A tracked mower's chassis has a vertical side wall with a 64 mm wide horizontal shelf folded outward at its foot, and this brace keeps the shelf square to the wall near its front end. From the corner of the two faces, which has an inside radius of 4 mm, the wall rises about 185 mm; a moving rubber track passes from 92 to 120 mm above the shelf, its edge about 22 mm from the wall and able to wander 3 mm. The track can push the shelf up with 1,400 N at 97 mm from the wall, half of which falls to this brace, and 1,200 braces a year are needed for outdoor machines.

The moment to carry is 700 N × 97 mm = 68 N m. A flat triangular plate of 4 mm S235, laser cut and welded along both edges, does it without any fold.

The foot runs 56 mm out along the shelf. From there the edge slopes in, so that at 62 mm height the plate is only about 12 mm wide, and it narrows to 6 mm at its top, 182 mm up. Where the track passes it is about 10 mm wide, which leaves over 8 mm even when the track wanders. The narrow upper part works only together with the wall, so its stress must be measured.

Across the throat, 44 mm deep, the section modulus is 4 × 44² / 6 = 1,290 mm³, so the full moment gives about 53 MPa. The inner corner is cut off by 6 mm to clear the bend, and a 20 mm radius eases the change of slope.

The model, in CadQuery:

```python
"""Front gusset."""

import cadquery as cq

THICK = 4
GUSSET_W = 56

result = (
    cq.Workplane("XY")
    .workplane(offset=-THICK / 2)
    .polyline([(0, 6), (6, 0), (GUSSET_W, 0), (GUSSET_W, 8), (12, 62), (6, 182), (0, 182)])
    .close()
    .extrude(THICK)
    .edges(cq.selectors.NearestToPointSelector((12, 62, 0)))
    .fillet(20)
)
```
